On a warehouse truck's nose, a plastic cowl sits above a steel skirt with a visible channel between them. This part closes the back of the channel on the left and supports the cowl's wing. x runs left from the middle, y rearward from the nose, z up, in mm.
- Skirt's inner face, upright: a front slanted 18°, then radius 182 about (210, 231), then straight at x 392. Its top edge is at z = 398 + (y − 43) tan 19°.
- The wing's lower edge runs 38.5 above that edge as far as y 296. Behind that a leg of the cowl, outside this part, comes down and stands on the skirt's edge.
- A sponge strip, 12 high, is glued to this part's outer face 40 to 52 above the skirt's edge, from y 224 to 317. Its glued face lies flush with the skirt's inner face.
- A side panel starts at y 323. The nose panel and the cowl's tongue, which hangs down between the wings and reaches x 236, need x below 240 free.
- A knee may push the wing inward with 200 N.
- 500 a year.

Everything here follows the skirt's inner face, so the part is a strip of sheet rolled to the same plan: slanted front, 182 mm corner, straight side. It is laser-cut flat from 3 mm S235, which rolls easily, and then welded in.

The strip laps 14 mm below the skirt's top edge for the weld. Along the front it rises 35 mm above that edge, which closes the channel but for a 3.5 mm slit that keeps it clear of the wing. Between y 202 and 222 it steps up to 53 mm, just over the top of the sponge strip, and holds that height to y 321.

The knee's push acts at the strip, 46 mm above the skirt. It bends the part away from the skirt, so the lever runs down to the weld along the lower edge, 60 mm. Over the 99 mm of raised length, 200 N gives 12,000 N mm on a section modulus of 149 mm³, about 81 MPa, a third of S235's yield strength. The upper and lower edges rise at 19° with the skirt, so the channel looks even.

CAD program (CadQuery, mm):

```python
"""Left cowl seat."""

import math
import cadquery as cq

HALF = 400  # half the width
PLATE = 8
CORNER_R, CORNER_Y, SPLAY = 190, 231, 18  # the skirt's corner in plan, and the slant of its front
RAKE, RAKE_Y, RAKE_Z = 19, 43, 398  # the skirt's top edge and the cowl's creases rise rearward at this angle
CHANNEL, SEAT_T = 38, 3  # height of the channel between skirt and cowl, and the strip behind it
COWL_END = 321
TONGUE_HALF = 232
BUFFER_Y = 222
BUFFER_H = 12
HOOD_TOP = 1078
BAY_FRONT = 515


def sin(angle):
    return math.sin(math.radians(angle))


def cos(angle):
    return math.cos(math.radians(angle))


def tan(angle):
    return math.tan(math.radians(angle))


def raked(y, above=0):
    """The height of the skirt's top edge at y, or of a line so far above it."""
    return RAKE_Z + (y - RAKE_Y) * tan(RAKE) + above


def nose(inset, start, end):
    """The space within the skirt, moved inward: its slanted front from x = start, the corner, and its side to y = end."""
    r, cx = CORNER_R - inset, HALF - CORNER_R
    on = lambda angle: (cx + r * sin(angle), CORNER_Y - r * cos(angle))
    x, y = on(SPLAY)
    return (
        cq.Workplane("XY")
        .moveTo(start, y - (x - start) * tan(SPLAY))
        .lineTo(x, y)
        .threePointArc(on(50), on(90))
        .lineTo(HALF - inset, end)
        .lineTo(start, end)
        .close()
        .extrude(HOOD_TOP)
    )


def thickened(face, thick):
    """A plate on the face; its edges stand square."""
    return cq.Solid.makeSolid(face.thicken(thick).Shells()[0])


def raked_band(inset, thick, points):
    """A strip round the nose's left corner; the points are y and the height over the skirt's edge."""
    room = (
        cq.Workplane("YZ", origin=(TONGUE_HALF + 10, 0, 0))
        .polyline([(y, raked(y, above)) for y, above in points])
        .close()
        .extrude(HALF)
    )
    # the slanted front, the rolled corner and the side
    faces = nose(inset, 150, BAY_FRONT).intersect(room).faces("<Y or %CYLINDER or >X").vals()
    first, *others = [thickened(face, -thick) for face in faces]
    return cq.Workplane(obj=first.fuse(*others))


def make_cowl_seat_left():
    """Backs the channel, and rises behind the wing."""
    top = CHANNEL + BUFFER_H + 3
    return raked_band(
        PLATE,
        SEAT_T,
        [(0, -14), (COWL_END, -14), (COWL_END, top), (BUFFER_Y, top), (BUFFER_Y - 20, CHANNEL - 3), (0, CHANNEL - 3)],
    )


result = make_cowl_seat_left()
```
